The tail of a small air cylinder has to be steadied against tugs on its hose. The nose mounting carries the thrust; this part supports the outer end of the tail's pivot pin and must not strain the cylinder.

Datum: the pin's centre, 22.2 mm above a flat plate, give or take 0.3 mm. Until its nut is tightened, the cylinder's nose can shift 0.26 mm each way in its mounting.
- Pin: 6.35 mm diameter, lying across the cylinder, pressed into a tang 9.5 mm wide. Its end is 7.9 mm from the cylinder's axis.
- The cylinder is already in place when this part goes on, from the side: its left, seen from the tail. The hose and its elbow's socket run back on that side at the pin's height, 28 mm or more out from the cylinder's axis.
- The cylinder's body begins 8.7 mm ahead of the pin.
- Plate: M5 threads 1 mm ahead of the pin and 14.3 mm behind it, both 19.65 mm out from the cylinder's axis. The plate ends 28.3 mm out and 20.7 mm behind.
- Load: 20 N in any direction at the pin.
- Coolant mist. Five a year.

Because the part slides onto a fixed pin, it is a single cheek with its foot turned outward, where a screwdriver reaches both screws from above. It is cut by laser from 3 mm S235, bent once and zinc plated.

The cheek stands 0.4 mm off the tang. The pin then enters it by 2.8 mm and ends just inside its outer face. The hole is 7 mm for a 6.35 mm pin, which gives 0.325 mm each way. Bending can put the hole 0.25 mm off and the pin may stand 0.3 mm off, together 0.55 mm. The nose's 0.26 mm of play takes up the rest, so the nose nut is tightened only after this part's screws; then they do not pull the cylinder out of line.

Strength is no issue. A 20 N side load at 20.7 mm above the sheet's middle bends the foot at its screw holes, where 16.3 mm of width is left, to about 17 MPa. The shape follows the neighbours: a 7 mm radius crown round the hole, a front edge 7 mm ahead of the pin to clear the body by 1.7 mm, and a foot reaching 20.3 mm back to hold the second screw.

CAD program (CadQuery, mm):

```python
"""Near pivot bracket. The origin is on the plate below the pin, in the cheek's face toward the tang, 5.15 mm out from the cylinder's axis; +X runs back, and the foot points along -Y."""

import math
import cadquery as cq

M5_CLEAR = 5.5
AXIS_H = 22.2
SHEET, BEND_R = 3, 3
CORNER_R = 2
CHEEK_R, CHEEK_BACK, CHEEK_SIDE_H, PIN_HOLE_D = 7, 20.3, 6.5, 7
PIVOT_FOOT_W, PIVOT_SCREW_Y, PIVOT_SCREW_X = 20.2, 14.5, (-1, 14.3)


def crown_tangent(radius, x, side_h):
    """Where a line from the top of a straight side touches the crown about the pin."""
    dz = side_h - AXIS_H
    angle = math.atan2(dz, x) + math.copysign(math.acos(radius / math.hypot(x, dz)), x)
    return radius * math.cos(angle), AXIS_H + radius * math.sin(angle)


bend = BEND_R + SHEET
top = AXIS_H + CHEEK_R + 1
section = (
    cq.Workplane("YZ")
    .moveTo(-PIVOT_FOOT_W, 0)
    .lineTo(-bend, 0)
    .tangentArcPoint((0, bend), relative=False)
    .lineTo(0, top)
    .lineTo(-SHEET, top)
    .lineTo(-SHEET, bend)
    .tangentArcPoint((-bend, SHEET), relative=False)
    .lineTo(-PIVOT_FOOT_W, SHEET)
    .close()
    .extrude(CHEEK_BACK, both=True)
)
outline = (
    cq.Workplane("XZ")
    .moveTo(-CHEEK_R, 0)
    .lineTo(CHEEK_BACK, 0)
    .lineTo(CHEEK_BACK, CHEEK_SIDE_H)
    .lineTo(*crown_tangent(CHEEK_R, CHEEK_BACK, CHEEK_SIDE_H))
    .threePointArc((0, AXIS_H + CHEEK_R), (-CHEEK_R, AXIS_H))
    .close()
    .extrude(PIVOT_FOOT_W, both=True)
)
pin_hole = cq.Workplane("XZ", origin=(0, 0, AXIS_H)).circle(PIN_HOLE_D / 2).extrude(SHEET)
screw_holes = (
    cq.Workplane("XY")
    .pushPoints([(x, -PIVOT_SCREW_Y) for x in PIVOT_SCREW_X])
    .circle(M5_CLEAR / 2)
    .extrude(SHEET)
)

result = (
    section.intersect(outline)
    .edges("|Z").edges("<Y").fillet(CORNER_R)
    .cut(pin_hole)
    .cut(screw_holes)
)
```
